- Holds a roller bearing on the pivot pin of a robot's counterbalance cylinder.
- Datum: the outer face of the bearing's inner ring, 50 mm bore and 59.6 mm outside at that face. The pin ends 0.5 mm below it.
- Two M12 bolts, 28 mm apart, come through the cap and the pin; each pulls with 70 kN. Their washers are 24 mm across.
- The cylinder's eye swings round the cap. Its bore is 80 mm, its outer face lies 18 mm beyond the datum, and it is 140 mm across.
- A circlip in that bore has lugs reaching in to a radius of 33 mm.
- Dust should be kept from the open bore.
- 1,500 a year.

The cap has to press on the inner ring alone, deep inside an eye that moves. So it is a plug with a flange. The plug is 60 mm across: it covers the ring's face and passes the circlip's lugs with 3 mm to spare.

All 140 kN go through the narrow contact between plug and ring, about 720 mm², which makes some 190 MPa. That is too near the yield of mild steel, and C45 has room to spare. With 25 mm of solid steel under the washers the cap hardly dishes, though the bolts pull inside the ring's radius.

The flange is 108 mm across and 6 mm thick. It stands 1 mm clear of the eye's face and laps the bore by 14 mm all round, which keeps coarse dust out without rubbing. Every face is round and the two 13.5 mm holes are parallel to the axis, so the cap is turned from bar and drilled.

The model, in CadQuery:

```python
"""Pivot cap. Z points outward along the pin; the datum, the outer face of the bearing's inner ring, is at Z = 295."""

import cadquery as cq

LEAD = 0.5
CLEAR = {3: 3.4, 4: 4.5, 5: 5.5, 6: 6.6, 8: 9, 10: 11, 12: 13.5, 16: 17.5, 20: 22, 24: 25}

PIVOT_SCREWS = [(0, 14), (0, -14)]
PIVOT_M = 12
CYLINDER_Z = 275
EYE_T = 76
CAP_TOP = CYLINDER_Z + EYE_T / 2 + 7

result = (
    cq.Workplane("XY", origin=(0, 0, CAP_TOP - 6))
    .circle(54)
    .extrude(6)
    .faces("<Z")
    .edges()
    .chamfer(LEAD)
    .faces(">Z")
    .edges()
    .chamfer(1.5)
    .faces("<Z")
    .workplane()
    .circle(30)
    .extrude(CAP_TOP - 6 - (CYLINDER_Z + 20))
    .faces("<Z")
    .edges()
    .chamfer(LEAD)
    .faces(">Z")
    .workplane(origin=(0, 0, CAP_TOP))
    .pushPoints(PIVOT_SCREWS)
    .hole(CLEAR[PIVOT_M])
)
```
